- Job: the main structure of a small racing quadcopter; it joins four motors, a camera pod, a flight board and a battery.
- Datum: centre of the plate, X forward.
- Motors: axes 77.5 mm from the centre, at 45 degrees to X. M2 screws on circles of 12 to 16 mm; shaft clip 5.5 mm across.
- Pod: stands on four 5 mm round uprights, tapped M3, at X and Y ±15.25 mm, screwed from below.
- Flight board: 36 mm square, M3 holes on a 30.5 mm square, on the same centre. It must stay bolted down when the pod comes off.
- Battery: underneath, on a 15 mm strap.
- Loads: 4 N up at each motor; 50 N up at one motor axis in a crash; 220 g of equipment.
- Mass: at most 36 g.
- The workshop can't extract glass or conductive dust.
- 300 a year, used outdoors.

The crash load decides the section. I mill the plate in one piece from 3 mm phenolic laminate, which makes no glass or conductive dust and bears about 120 MPa in bending.

- Arms narrow to 17.5 mm and widen inward on 39 mm arcs. The worst section is 38 mm from the centre and 20 mm wide: 50 x 39.5 / (20 x 3² / 6) = 66 MPa. At 2 mm thick it would be 148 MPa.
- The plate holds 21.7 cm³, about 30 g. At 4 mm it would weigh 40 g, over the limit.
- Pads are 25 mm across, with a 6.5 mm centre hole and four radial slots that cover both screw circles.
- Eight 3.2 mm holes lie on one circle of 21.6 mm radius. Four take the uprights. The other four turn the board 45 degrees, so its edge clears the uprights by 1.1 mm.
- Two 17 x 2.5 mm slots pass the strap. Their edges and the outline are chamfered 0.3 mm on both faces, to spare strap, wires and hands.

CAD program (CadQuery, mm):

```python
"""Base plate."""

import math
import cadquery as cq

M3_HOLE = 3.2
M2_HOLE = 2.2
LEAD_IN = 0.3
DIAGONAL = 155
ARM = DIAGONAL / 2
ARM_ANGLE = 45
BASE_T = 3
PAD_D, WAIST, ROOT_R = 25, 17.5, 39
SHAFT_HOLE = 6.5  # clears the motor's shaft and circlip
MOTOR_PCD = (12, 16)  # slots for the four M2 screws of a 13xx motor
STACK = 30.5  # standard flight board square: the pod's standoffs, and the boards turned 45 degrees to them
STACK_R = STACK / math.sqrt(2)
STRAP_L, STRAP_W, STRAP_Y = 17, 2.5, 15  # slots for a 15 mm battery strap
BASE_WINDOW_D = 10  # lightens the middle

waist_at = ROOT_R + WAIST / 2
flank_r = ((ARM - waist_at) ** 2 + (WAIST / 2) ** 2 - (PAD_D / 2) ** 2) / (PAD_D - WAIST)  # tangent to waist and pad
pad_angle = math.atan2(flank_r + WAIST / 2, waist_at - ARM)
pad_x = ARM + PAD_D / 2 * math.cos(pad_angle)
pad_y = PAD_D / 2 * math.sin(pad_angle)


def turned(x, y, angle):
    a = math.radians(angle)
    return (x * math.cos(a) - y * math.sin(a), x * math.sin(a) + y * math.cos(a))


outline = cq.Workplane("XY").moveTo(*turned(waist_at, -WAIST / 2, ARM_ANGLE))
for k in range(4):
    angle = ARM_ANGLE + 90 * k
    outline = (
        outline.radiusArc(turned(pad_x, -pad_y, angle), flank_r)
        .threePointArc(turned(ARM + PAD_D / 2, 0, angle), turned(pad_x, pad_y, angle))
        .radiusArc(turned(waist_at, WAIST / 2, angle), flank_r)
        .radiusArc(turned(WAIST / 2, waist_at, angle), ROOT_R)
    )

plate = (
    outline.close()
    .pushPoints([(0, -STRAP_Y), (0, STRAP_Y)])
    .slot2D(STRAP_L, STRAP_W)
    .extrude(BASE_T)
    # the edges that wires, hands and the strap meet are broken on both faces
    .faces("|Z")
    .edges()
    .chamfer(LEAD_IN)
)

plate = (
    plate.faces("<Z")
    .workplane(origin=(0, 0, 0))
    .hole(BASE_WINDOW_D)
    .polarArray(ARM, ARM_ANGLE, 360, 4)
    .hole(SHAFT_HOLE)
    # holes for the standoffs on the arms and the boards between them, countersunk only underneath, where the screws enter
    .polarArray(STACK_R, 0, 360, 8)
    .cskHole(M3_HOLE, M3_HOLE + 2 * LEAD_IN, 90)
)

motor_slots = (
    cq.Workplane("XY")
    .polarArray(sum(MOTOR_PCD) / 4, 0, 360, 4)
    .slot2D((MOTOR_PCD[1] - MOTOR_PCD[0]) / 2 + M2_HOLE, M2_HOLE)
    .extrude(BASE_T)
)
for k in range(4):
    x, y = turned(ARM, 0, ARM_ANGLE + 90 * k)
    plate = plate.cut(motor_slots.translate((x, y, 0)))

result = plate
```
